A thin rod pushes hair grafts out of a cartridge. A small slide drives it, and this part connects the rod's hub to the slide's carriage.

- Carriage underside, z = 0: 14 mm along the travel by 16 mm across, with two M3 threads 10 mm apart across its middle.
- Hub: a plain round stem, 4 mm in diameter and 16 mm long, parallel to the travel. Its axis is at z = -7.5, and its rear end lies 3 mm behind the carriage's middle.
- The hub is replaced for every patient. It comes in from the front, and tools reach it only from below.
- Push: 20 N, over 85 mm of travel.
- Another moving part passes underneath, with its top at z = -16.
- Needed: 50 a year.

A plain block is enough. It is 10 mm long, as wide as the carriage and 12.5 mm high, which leaves 3.5 mm over the part that passes below. The heads of the two M3 cap screws that hold it hang 3 mm into that gap. This leaves 0.5 mm under them, so they go in without washers.

The stem sits in a flat-bottomed hole, 4.1 mm wide and 8 mm deep. The 2 mm floor behind it takes the push, so the clamp screw never has to, and every new hub stops at the same place. That screw is an M3 set screw from below, in the 3 mm of metal under the stem.

Two clearance holes for M3 run the full height, one on each side of the stem, with 1.25 mm of wall between. That is thin, but enough for 20 N. The carriage feels 20 × 0.0075 = 0.15 N m. I mill the block from 6061-T6, then tumble and anodise it.

CAD program (build123d, mm):

```python
"""Pusher yoke. Hangs under its carriage; the stem bottoms in its seat.
x runs forward along the travel. The carriage's middle is at x = -203 here, and its underside at z = 20.5."""

from typing import NamedTuple
from build123d import *

FRAME_UNDER = 35
IMPLANT_Z = 13
SLIDE_HEIGHT = 10
CARRIAGE = (14, 4.5)
YOKE = (10, 16)
YOKE_SCREWS = 10
SLIDES = {"Needle": (-98, 72, -123), "Pusher": (-161, 100, -203), "Index": (-49, 78, -49), "Implant": (-88, 60, -111)}  # middle, length, carriage
SEAT_DEPTH = 8
STEM_D = 4
HIGH = (Align.CENTER, Align.CENTER, Align.MAX)
DOWN = (0, 0, -1)
PITCH = {2: 0.4, 2.5: 0.45, 3: 0.5, 4: 0.7, 5: 0.8, 6: 1, 8: 1.25, 10: 1.5, 12: 1.75}
CLEARANCE = {2: 2.4, 2.5: 2.9, 3: 3.4, 4: 4.5, 5: 5.5, 6: 6.6, 8: 9, 10: 11}
HEAD_D = {2: 3.8, 2.5: 4.5, 3: 5.5, 4: 7, 5: 8.5, 6: 10, 8: 13, 10: 16}


def facing(at, way):
    """A place for a hole or screw: on a face, with z out of it."""
    return Plane(at, z_dir=way).location


def within(frame, places):
    return [frame * place for place in places]


class Bore(NamedTuple):
    """One line of a piece's hole table."""
    place: Location
    d: float
    depth: float
    kind: str  # drill, flat, ream, bore, sink or tap


def drill(piece, places, d, depth, kind="drill"):
    with Locations(*places):
        if kind == "sink":
            Cone(d / 2 - depth, d / 2, depth, align=HIGH, mode=Mode.SUBTRACT)
        else:
            Cylinder(d / 2, depth, align=HIGH, mode=Mode.SUBTRACT)
    piece.holes = [*getattr(piece, "holes", []), *(Bore(place, d, depth, kind) for place in places)]


def tap(piece, places, m, depth, blind=False):
    drill(piece, places, round(m - PITCH[m] + 0.001, 2 if m < 3 else 1), depth + 2 * PITCH[m] * blind)
    drill(piece, places, m, depth, "tap")


def clear(piece, places, m, depth, counterbore=0, countersunk=False):
    drill(piece, places, CLEARANCE[m], depth)
    if counterbore:
        drill(piece, places, HEAD_D[m] + (0.5 if m < 6 else 1), counterbore, "flat")
    if countersunk:
        drill(piece, places, 2.24 * m, (2.24 * m - CLEARANCE[m]) / 2, "sink")


def drilled(piece):
    """The piece with its hole table."""
    piece.part.holes = piece.holes
    return piece.part


SLIDE_UNDER = FRAME_UNDER - SLIDE_HEIGHT - CARRIAGE[1]


def on_line(x, z=0, way=1):
    return [facing((x, 0, z), (way, 0, 0))]


def yoke_screws(z):
    return [facing((0, side * YOKE_SCREWS / 2, z), DOWN) for side in (-1, 1)]


def stem_screw():
    return [facing((SLIDES["Pusher"][2], 0, IMPLANT_Z - STEM_D / 2 - 3), DOWN)]


x, _, foot = stem_screw()[0].position
with BuildPart() as yoke:
    with Locations((x, 0, SLIDE_UNDER)):
        Box(*YOKE, SLIDE_UNDER - foot, align=HIGH)
    drill(yoke, on_line(x + YOKE[0] / 2, IMPLANT_Z), STEM_D + 0.1, SEAT_DEPTH, "flat")
    clear(yoke, within(Pos(x), yoke_screws(foot)), 3, SLIDE_UNDER - foot)
    tap(yoke, stem_screw(), 3, IMPLANT_Z - foot)

result = drilled(yoke)
```
